Insulates the rear end of a 200 V stator stack, carries the coils' terminals and seats a wiring board. Datum: the stack's end, heights away from it.

- Stack: 36.5 outside, bore 23.6; twelve teeth 3.4 wide, the first at 0°; slots from radius 12.5 to 16.4, mouths 1.6.
- Rim notches at radius 17.6: 1.1 wide at 90°, 1.3 at 270°.
- A 1.5 mm pin passes at radius 18.25, 150°.
- Coils fill radius 12.6 to 16.1, but start at 12.8 over the middle 4.6 of each tooth's end, and rise to 2.8 at their outer side.
- Two pins per tooth, 0.5 x 4.2, at radius 11.95 and 1.5 either side of its middle, tips at 5.3.
- Board: 33.6 across, from 3.7 to 4.7, with 1.1 holes at radius 11.95, 30° and 180°. It must go on one way, before the pins enter.
- Keep radius 8 clear for a bearing.
- The rotor, 23 across, enters from the stack's other end and stops level with the datum.
- A bracket surrounds the part from 1.1 up, 34.6 inside there and 34.4 at 3.7.
- Winding about 107 °C; 100,000 a year.

Heat, mains voltage and 24 pins to hold firmly call for PBT-GF30 V0, injection moulded round the pins.

A 0.8 mm plate repeats the stack's teeth and slots, so the end turns lie on plastic and not on the sheets. Two pegs of different diameter enter the rim notches, and the part fits only one way.

Inside each coil stands a post 4.6 mm wide and 2.5 mm high. It grips its two pins over 1.4 mm and keeps the inner turns from sliding off. Outside each coil a 4 mm tab rises to 3.7 mm, above the wire. It holds the outer turns, and together the twelve tabs are the board's seat.

Two further pegs rise from the posts at 30° and 180° to 5.6 mm. They are 0.3 mm taller than the pins, so they guide the board before any pin meets its hole. The peg at 30° is 1 mm thick and the one at 180° is 1.3 mm, which holds the board to one way. Both are equally far from the axis, so if they were equally thick, a board turned face down would drop over them and over all 24 pins. With the thicker peg its 1.1 mm hole stops there, just above the pins' tips. The board's designer is asked to open the hole at 180° from 1.1 to 1.4 mm, which leaves both pegs the same 0.1 mm of play; until that is done, the board goes on neither way. A notch in the edge clears the 1.5 mm pin.

The model, in build123d:

```python
"""Terminal insulator."""

import functools
import math
from build123d import *

LEAD_IN = 0.3
PEG_PLAY = 0.1  # of a moulded peg in its hole
STATOR_D = 36.5
KEY_PIN_D = 1.5
KEY_PIN_ANGLE = 30  # this and the board pegs' angles are seen from the stack's side: 180° less each gives the brief's, hence the -x below
SLOTS = 12
STATOR_BORE = 23.6
TOOTH_W, TOOTH_TIP, SLOT_FLOOR, SLOT_MOUTH, SLOT_R = 3.4, 12.5, 16.4, 1.6, 0.25  # the floor is an arc about the axis, which leaves an even yoke
INSULATOR_D = 35.8
INSULATOR_FLATS = 34.9
INSULATOR_T = 0.8
INNER_TAB_W = 4.6
OUTER_TAB_W = 4
STACK_PEGS, STACK_PEG_R, STACK_PEG_L = ((90, 1), (270, 1.2)), 17.6, 1  # angle and diameter: an insulator fits the stack one way
COIL_TO = 16.1
TERMINAL_AT = (11.95, 1.5)
TERMINAL_D = 0.5
TERMINAL_SUNK = 1.4
TERMINAL_POST_T = 1.7
TERMINAL_POST_H = 2.5
BOARD_SEAT_H = 3.7
BOARD_SEAT_D = 34.1
BOARD_PEG_ANGLES, BOARD_PEG_DS, BOARD_PEG_H = (0, 150), (1.3, 1), 5.6  # they enter the board ahead of the terminal pins, one way only: face down, it stops on the thicker peg
UP = (Align.CENTER, Align.CENTER, Align.MIN)
DOWN = (Align.CENTER, Align.CENTER, Align.MAX)


def polar(r, angle):
    return r * math.cos(math.radians(angle)), r * math.sin(math.radians(angle))


def lean(height, angle):
    return height * math.tan(math.radians(angle))


KEY_PIN_AT = polar(STATOR_D / 2, KEY_PIN_ANGLE)
TOOTH_ANGLES = [k * 360 / SLOTS for k in range(SLOTS)]
HALF_PITCH = 180 / SLOTS
TERMINALS = [[Vector(TERMINAL_AT[0], side * TERMINAL_AT[1]).rotate(Axis.Z, a) for side in (-1, 1)] for a in TOOTH_ANGLES]
BOARD_PEGS = [polar(TERMINAL_AT[0], a) for a in BOARD_PEG_ANGLES]


def rounded_polygon(corners):
    """A face through (x, y, radius) corners."""
    with BuildSketch() as face:
        Polygon(*[c[:2] for c in corners], align=None)
        for x, y, r in corners:
            if r:
                fillet(face.vertices().sort_by_distance((x, y, 0))[0], r)
    return face.sketch


def on_tooth(along, across):
    """A point given along and across the tooth beside the slot on +x."""
    return tuple(Vector(along, -across).rotate(Axis.Z, HALF_PITCH))[:2]


def half_width(along, gap):
    """How far from a tooth's middle a point lies that leaves a gap to its twin across the slot."""
    return lean(along, HALF_PITCH) - gap / 2 / math.cos(math.radians(HALF_PITCH))


def slot_corners(inset=0.0, mouth=SLOT_MOUTH):
    """One side of the slot on +x, from its mouth to the middle of its floor: (x, y, radius)."""
    tip, flank, floor = TOOTH_TIP + inset, TOOTH_W / 2 + inset, SLOT_FLOOR - inset
    peak = floor / math.cos(math.radians(HALF_PITCH / 2))
    return [(*on_tooth(tip, half_width(tip, mouth)), 0), (*on_tooth(tip, flank), SLOT_R - inset),
            (*on_tooth(peak - lean(flank, HALF_PITCH / 2), flank), SLOT_R - inset), (peak, 0, floor)]


def slot_outline(inset=0.0):
    side = [(STATOR_BORE / 2 - 1, SLOT_MOUTH / 2, 0)] + slot_corners(inset)
    return [(x, -y, r) for x, y, r in side[:-1]] + side[::-1]


def stator_section(outside):
    with BuildSketch() as section:
        Circle(outside / 2)
        Circle(STATOR_BORE / 2, mode=Mode.SUBTRACT)
        slot = rounded_polygon(slot_outline())
        with PolarLocations(0, SLOTS, HALF_PITCH):
            add(slot, mode=Mode.SUBTRACT)
    return section.sketch


def insulator_body(tab_d, tab_h):
    """The plate that covers the stack's end, two pegs flush with its rim, and a tab outside each coil."""
    with BuildPart() as body:
        with BuildSketch():
            add(stator_section(INSULATOR_D))
            Rectangle(INSULATOR_FLATS, STATOR_D, mode=Mode.INTERSECT)
        extrude(amount=INSULATOR_T)
        with BuildSketch(Plane.XY.offset(INSULATOR_T)):
            with PolarLocations(COIL_TO, SLOTS):
                Rectangle(2, OUTER_TAB_W, align=(Align.MIN, Align.CENTER))
            Circle(tab_d / 2, mode=Mode.INTERSECT)
        extrude(amount=tab_h - INSULATOR_T)
        with BuildSketch():
            for angle, d in STACK_PEGS:
                with Locations(polar(STACK_PEG_R, angle)):
                    Circle(d / 2)
            Circle(INSULATOR_D / 2, mode=Mode.INTERSECT)
        extrude(amount=-STACK_PEG_L)
        chamfer(body.edges().group_by(Axis.Z)[0], LEAD_IN / 2)
    return body.part


@functools.cache
def make_terminal_insulator():
    """Covers the stack's back end: a post inside each coil is moulded round its two terminal pins, and the outer tabs and two pegs carry the board."""
    with BuildPart() as insulator:
        add(insulator_body(BOARD_SEAT_D, BOARD_SEAT_H))
        with BuildSketch(Plane.XY.offset(INSULATOR_T)):
            with PolarLocations(TERMINAL_AT[0], SLOTS):
                Rectangle(TERMINAL_POST_T, INNER_TAB_W)
        extrude(amount=TERMINAL_POST_H - INSULATOR_T)
        with Locations([(p.X, p.Y, TERMINAL_POST_H) for pair in TERMINALS for p in pair]):
            Cylinder(TERMINAL_D / 2, TERMINAL_SUNK, align=DOWN, mode=Mode.SUBTRACT)
        for (x, y), d in zip(BOARD_PEGS, BOARD_PEG_DS):
            with Locations((-x, y, TERMINAL_POST_H)):
                Cone(d / 2 + 0.02, d / 2 - 0.02, BOARD_PEG_H - TERMINAL_POST_H, align=UP)
        chamfer(insulator.edges().group_by(Axis.Z)[-1], LEAD_IN)
        with Locations((-KEY_PIN_AT[0], KEY_PIN_AT[1])):
            Hole(KEY_PIN_D / 2 + PEG_PLAY)
    return insulator.part


result = make_terminal_insulator()
```
